- Job: carries one corner of a generator's fuel tank on the frame, and ties two rails together there.
- Datum: the axis of the vertical M6 tank bolt. x and y point outward, to the two rails.
- The rails are steel channels at right angles, their top flanges level. Each flange starts 16.5 mm from the datum and is 22 mm deep. Near the corner it stops 13.5 mm from the datum.
- A 25 mm upright stands in the corner, centred at (26, 26).
- On top rest a rubber pad of 20 mm diameter and, inside it, a 9 mm spacer that takes the bolt's force.
- The bolt comes from above and must find a thread here.
- Load: 200 N up or down at the bolt in a jolt.
- Outdoors, in rain.
- 200,000 a year, four to a set.

The plate has to bridge from the bolt to both flanges and miss the upright. I blank it from 2 mm DC01, which welds well, with its hole pierced in the same stroke.

It reaches 30 mm out in x and y, so it laps each flange by 13.5 mm and leaves 8.5 mm of flange outside for the weld. The outer corner is cut at 45°, which clears the tube by 2.3 mm. The inner edge is cut the same way, 12.7 mm from the bolt, so the 20 mm pad is still fully supported.

If one rail took the whole 200 N, the plate would bend at the flange's edge: 200 × 16.5 mm over a section 42.5 mm wide gives 116 MPa. Two rails share it.

The 7 mm hole clears the bolt, and a square M6 weld nut goes underneath. Its thread is masked when the frame is powder coated.

CAD program (CadQuery, mm):

```python
"""Gusset."""

import cadquery as cq

PLATE_T = 2
GUSSET = [(-28, 10), (-28, 26), (-20, 30), (1, 30), (30, 1), (30, -20), (26, -28), (10, -28)]

result = (
    cq.Workplane("XY")
    .polyline(GUSSET)
    .close()
    .extrude(PLATE_T)
    .edges("|Z")
    .fillet(3)
    .faces(">Z")
    .workplane(origin=(0, 0, 0))
    .hole(2 * 3.5)
)
```
